Your part is the stem of the tiller with which an operator steers and pushes a 315 kg cart. Datum is the tiller's pivot axis, with the tiller upright.

- Below, two 5 mm steel plates with 60 mm between them are welded to it. Their upper arms lie 38 to 62 mm ahead of the pivot and end 305 mm above it.
- The top end is 282 mm behind and 847 mm above the pivot, and leans back 45°. A bought switch head plugs in there, 25 mm deep; it is made for 60 x 30 tube with 2 mm walls. Two M4 screws hold it from below, 40 mm apart and 14 mm from the end.
- Two steel handles are welded to the sides near the top.
- A hood stands behind: up to 485 mm above the pivot, stay ahead of the pivot.

The switch lead, 5 mm thick, must run down out of sight. Hand force 300 N in any direction. 400 a year.

The switch head settles the section: rectangular tube, 60 across by 30 deep with 2 mm walls. Its width also fills the space between the plates, and the lead runs down inside. S235 welds well to plates and handles.

One bend does the whole shape. The tube rises straight, 50 mm ahead of the pivot and clear of the hood, then turns back 45° at a knee about 515 mm above the pivot and runs 470 mm to the head. The bend is over the 30 mm depth at a 90 mm radius, three times the depth, to limit flattening.

A 300 N push is worst where the plates end, 636 mm from the tip in a straight line: 191 N·m on about 3.5 cm³ is 55 N/mm². The foot starts 105 mm above the pivot, so 200 mm overlaps the plates for welding, and stays open for the lead. Two 4.5 mm holes at the top take the head's screws. Powder coat follows welding.

The model, in FreeCAD:

```python
"""Tiller tube. The tiller's pivot axis lies along y at x = -190, z = 95; -x is ahead."""

import math
import FreeCAD as App
import Part
from FreeCAD import Vector

Y = Vector(0, 1, 0)
SIDES = (-1, 1)  # left, right
CLEAR = {3: 3.4, 4: 4.5, 5: 5.5, 6: 6.6, 8: 9, 10: 11, 12: 13.5}  # clearance holes by thread
TILLER_TUBE, TILLER_X, TILLER_Z, KNEE_Z, KNEE_ANGLE, KNEE_R, TILLER_L = (30, 60, 2), -240, 200, 610, 45, 90, 470
TUBE_R = 4  # corners of rectangular tube
HEAD_SCREWS = [(s * 20, -14) for s in SIDES]


def polar(r, angle):
    return r * math.cos(math.radians(angle)), r * math.sin(math.radians(angle))


def rounded_rectangle(width, height, r):
    corners = []
    for i, (sx, sy) in enumerate([(1, 1), (-1, 1), (-1, -1), (1, -1)]):
        center = Vector(sx * (width / 2 - r), sy * (height / 2 - r), 0)
        corners.append([center + Vector(*polar(r, 90 * i + a), 0) for a in (0, 45, 90)])
    edges = []
    for i, corner in enumerate(corners):
        edges.append(Part.Arc(*corner).toShape())
        edges.append(Part.LineSegment(corner[2], corners[(i + 1) % 4][0]).toShape())
    return Part.Face(Part.Wire(edges))


def tube_section(position, size):
    outer = rounded_rectangle(size[0], size[1], TUBE_R)
    inner = rounded_rectangle(size[0] - 2 * size[2], size[1] - 2 * size[2], TUBE_R - size[2])
    return outer.cut(inner).Faces[0].translated(position)


dx, dz = polar(1, 90 - KNEE_ANGLE)
TIP_DIR = Vector(dx, 0, dz)
TIP_UP = Vector(-dz, 0, dx)
TIP = Vector(TILLER_X, 0, KNEE_Z) + TIP_DIR * TILLER_L
HEAD_SEAT = TIP - TIP_UP * (TILLER_TUBE[0] / 2)  # the tube's underside, from the tip

# straight, knee, straight
setback = KNEE_R * math.tan(math.radians(KNEE_ANGLE / 2))
knee_start = KNEE_Z - setback
knee_center = Vector(TILLER_X + KNEE_R, 0, knee_start)
section = tube_section(Vector(TILLER_X, 0, TILLER_Z), TILLER_TUBE)
knee_section = section.translated(Vector(0, 0, knee_start - TILLER_Z))
upper_section = knee_section.rotated(knee_center, Y, KNEE_ANGLE)

lower = section.extrude(Vector(0, 0, knee_start - TILLER_Z))
knee = knee_section.revolve(knee_center, Y, KNEE_ANGLE)
upper = upper_section.extrude(TIP_DIR * (TILLER_L - setback))
tube = lower.multiFuse([knee, upper]).removeSplitter()

for y, along in HEAD_SCREWS:
    place = HEAD_SEAT + Y * y + TIP_DIR * along
    tube = tube.cut(Part.makeCylinder(CLEAR[4] / 2, 10, place - TIP_UP * 5, TIP_UP))

result = tube
Part.show(result)
```
